Two shafts run one inside the other through a robot's forearm. The gear to be designed drives the outer, hollow shaft and also supports the inner one. Zero is the rear face of the outer shaft's bearing.

- Outer shaft: 30 mm, ending at 31 mm. Its key is 8 mm wide, stands 3 mm proud and bears from 5 to 17 mm.
- The gear rests endwise on that bearing's inner ring, which is 35.4 mm across. The bearing's seals lie 0.4 mm below its face. The 60 mm sleeve round it turns independently and ends at zero.
- Inner shaft: 15 mm, turning independently in a ball bearing 15 x 42 x 13 mm, which lies from 32 to 45 mm.
- The next gear on the inner shaft begins at 45 mm.
- Mating gear: module 2, 46 teeth, 20° pressure angle, centres 109 mm apart, teeth from 4 to 18 mm.
- Peak torque 40 N m, about 1,190 rpm, in gear oil.
- It has to be removable. We build 150 robots a year, with one in each.

Module 2 and 109 mm centres give 63 teeth against the mate's 46. A single piece of 16MnCr5 carries the teeth, the shaft's bore and the bearing's seat. It is hobbed and case-hardened, then bore and seat are ground, so the inner shaft runs true to the outer one.

On the bearing's side a short 38 mm hub reaches back 4 mm to the inner ring. On the other side a 56 mm hub runs to 45 mm and houses the 42 mm bearing, with 7 mm of wall round it.

The keyway is open through the short hub's wall, 8 mm wide over the hub's 4 mm. A closed one would leave 19 - 18.3 = 0.7 mm over its floor and 0.27 mm over its corners, which would break out through the end's chamfer. Such a skin hardens right through and cracks. The opening is milled from the end before hardening. The rest of the hub's face still bears on the inner ring.

The bore is 0.02 mm under the shaft. Warmed by 100 K it grows by 0.035 mm and slides on. The key alone would bear 2,667 N / (3 x 12) = 74 N/mm² at peak; the shrink fit keeps it from fretting.

For removal, a puller screws into two M8 threads on a 98 mm circle. It must press on the outer shaft's end, never on the inner shaft, which would drive its front gear into that gear's mate. So the wrist, which holds that mate, comes off first, and then the next gear and its key. The inner shaft is drawn out forward, and an internal puller takes the bearing from its seat. A 29 mm disc on the outer shaft's end then takes the puller's screw.

The model, in CadQuery:

```python
"""Bend wheel. Here z = 0 is the front face of the teeth, which lies at 4 mm in the brief; z runs rearward in both."""

import math
import cadquery as cq

GEAR_PRESS = 0.02  # of a keyed gear on its 30 mm shaft
BEARING_PRESS = 0.01  # of a small ball bearing in its seat: M7
BACKLASH = 0.15  # off each gear's teeth
CHAMFER = 0.5
KEY_WIDTH = 8
KEY_IN_HUB = 3.3


def polar(radius, angle):
    return radius * math.cos(math.radians(angle)), radius * math.sin(math.radians(angle))


def half_tooth(module, teeth, radius):
    """Half the angle that an involute tooth of 20 degrees spans at a radius."""
    pitch, pressure = module * teeth / 2, math.radians(20)
    involute = lambda a: math.tan(a) - a
    here = math.acos(min(1, pitch * math.cos(pressure) / radius))
    return math.degrees((math.pi * module / 2 - BACKLASH) / (2 * pitch) + involute(pressure) - involute(here))


def spur(module, teeth):
    """A spur gear's outline, with a tooth on +x."""
    tip, root = module * (teeth / 2 + 1), module * (teeth / 2 - 1.25)
    flank = [(r, half_tooth(module, teeth, r)) for r in (root, (root + tip) / 2, tip)]
    outline = cq.Workplane("XY").moveTo(*polar(root, -flank[0][1]))
    for k in range(teeth):
        middle = 360 * k / teeth
        rising, falling = [polar(r, middle - a) for r, a in flank], [polar(r, middle + a) for r, a in flank[::-1]]
        if k:
            outline = outline.lineTo(*rising[0])
        outline = outline.threePointArc(*rising[1:]).lineTo(*falling[0]).threePointArc(*falling[1:])
    return outline.close()


DRIVE_MODULE = 2
WHEEL_TEETH = 63
DRIVE_WIDTH = 14
WHEEL_4 = 23
WHEEL_5 = 50
MIDDLE_SHAFT = 30
WHEEL_TIP = DRIVE_MODULE * (WHEEL_TEETH / 2 + 1)
BEND_WHEEL_HUB = WHEEL_4 + DRIVE_WIDTH + 9 - WHEEL_5
BEND_WHEEL_SEAT = 28  # where the inner shaft's bearing begins
BEARING_WIDTH = 13
BEND_WHEEL_BORE = 42 - BEARING_PRESS
BEND_WHEEL_END = BEND_WHEEL_SEAT + BEARING_WIDTH
GEAR_BORE = MIDDLE_SHAFT - GEAR_PRESS

# a double cone that chamfers the tips of the teeth
rim = WHEEL_TIP - CHAMFER
tips = (
    cq.Workplane("YZ")
    .polyline([(0, -rim), (rim + DRIVE_WIDTH / 2, DRIVE_WIDTH / 2), (0, DRIVE_WIDTH + rim)])
    .close()
    .revolve(360, (0, 0), (0, 1))
)

# the toothed disc with its two hubs
part = (
    spur(DRIVE_MODULE, WHEEL_TEETH)
    .extrude(DRIVE_WIDTH)
    .intersect(tips)
    .union(cq.Workplane("XY", origin=(0, 0, BEND_WHEEL_HUB)).circle(19).extrude(-BEND_WHEEL_HUB))
    .union(cq.Workplane("XY").circle(28).extrude(BEND_WHEEL_END))
)

# the bearing's seat and the bore
part = (
    part.copyWorkplane(cq.Workplane("XY", origin=(0, 0, BEND_WHEEL_END)))
    .hole(BEND_WHEEL_BORE, BEARING_WIDTH)
    .copyWorkplane(cq.Workplane("XY", origin=(0, 0, BEND_WHEEL_SEAT)))
    .cskHole(GEAR_BORE, GEAR_BORE + 2 * CHAMFER, 90)
    .faces("<Z or >Z")
    .edges()
    .chamfer(CHAMFER)
)

# the keyway is open through the short hub's wall, where a thin skin would crack
front = cq.Workplane("XY", origin=(0, 0, BEND_WHEEL_HUB))
part = part.cut(
    front.box(MIDDLE_SHAFT / 2 + KEY_IN_HUB, KEY_WIDTH, BEND_WHEEL_END - BEND_WHEEL_HUB, centered=(False, True, False))
).cut(front.box(20, KEY_WIDTH, -BEND_WHEEL_HUB, centered=(False, True, False)))

# for a puller
result = (
    part.copyWorkplane(cq.Workplane("XY", origin=(0, 0, DRIVE_WIDTH)))
    .pushPoints([(0, 98 / 2), (0, -98 / 2)])
    .hole(8)
)
```
